The structural core of a cabinet door. A 1 mm decorative facing is glued on its front and 1 mm strips on its four edges. Two doors make a pair, and 300 are needed a year.

- Finished door: 399 wide, 802 high, 19 thick.
- The back is veneered in walnut; the veneer counts as part of the core.
- Two bought hinges, 300 mm above and below mid-height. Each has a 35 mm cup, 12 mm deep, centred 21.5 mm from the finished hinge edge. Two 3.5 x 16 screws, 48 apart, lie 6 mm further in; their tips go 13.4 mm deep.
- A pull handle is held by two M4 screws from behind, 141 mm above and below mid-height, 26 mm from the finished free edge.
- Hand pull of 50 N. The finished door should weigh about 5 kg.
- The facing is thin and shows any ripple or joint beneath it.
- Heated room.

A thin facing shows whatever moves under it, so I choose MDF: flat, with no grain or core gaps. Veneer on the back alone would bow it, so the front must have a balancing veneer of the same thickness, sanded smooth under the facing. Both count in the core's thickness. Take off the facing and strips, and the core is 397 x 800 x 18 mm. At about 750 kg/m³ it weighs 4.3 kg, which leaves room for the facing and handle.

The hinge bores are 35 mm across and 12.5 mm deep, half a millimetre deeper than the cup, with 5.5 mm of board left in front. Screw pilots are 2.5 x 14.5 mm. The handle's holes are 4.5 mm, drilled through.

Hanging from two hinges 600 mm apart, a 5 kg door pulls on the upper one with only about 15 N (50 N x 178 / 600).

All holes are symmetrical about mid-height. The same core turned half round therefore serves the other hand. The router does all of them from the back.

CAD program (CadQuery, mm):

```python
"""Core of the right door, back up on z = 0.

x = 0 is midway between the two doors, 1 mm outside the finished free edge; the hinge edge
is toward +x, and y = 0 is mid-height.
"""

import cadquery as cq

WIDTH = 800
HEIGHT = 1550
STAND_H = 745
DOOR_T, DOOR_GAP, CENTRE_GAP = 18, 3, 2  # veneer and core are drawn as one board
LIPPING = 1
DOOR_H = HEIGHT - STAND_H - DOOR_GAP
CORE_X0, CORE_X1, CORE_H = CENTRE_GAP / 2 + LIPPING, WIDTH / 2 - LIPPING, DOOR_H - 2 * LIPPING
CORE_W, CORE_X = CORE_X1 - CORE_X0, (CORE_X0 + CORE_X1) / 2
PULL_L = 300
PULL = 18
PULL_X = 27
PULL_HOLE = 4.5
PULL_HOLES = [(PULL_X, s * (PULL_L - PULL) / 2) for s in (1, -1)]
BOARD = 18  # thickness of the cabinet's sides, which carry the hinges
PILOT_D = 2.5
PILOT_DEPTH = 14.5
INNER_W = WIDTH - 2 * BOARD
CUP_D = 35
CUP_BORE = 12.5
CUP_MID = 3.5
CUP_PITCH = 48
CUP_SET = 6
HINGE_Y = 300
CUP_X = INNER_W / 2 - CUP_MID
CUPS = [(CUP_X, s * HINGE_Y) for s in (1, -1)]
CUP_SCREWS = [(x - CUP_SET, y + s * CUP_PITCH / 2) for x, y in CUPS for s in (1, -1)]

door = (
    cq.Workplane("XY", origin=(CORE_X, 0, -DOOR_T))
    .box(CORE_W, CORE_H, DOOR_T, centered=(True, True, False))
    .faces(">Z")
    .workplane(origin=(0, 0, 0))
    .pushPoints(CUPS)
    .hole(CUP_D, CUP_BORE)
    .pushPoints(CUP_SCREWS)
    .hole(PILOT_D, PILOT_DEPTH)
    .pushPoints(PULL_HOLES)
    .hole(PULL_HOLE)
)

result = door
```
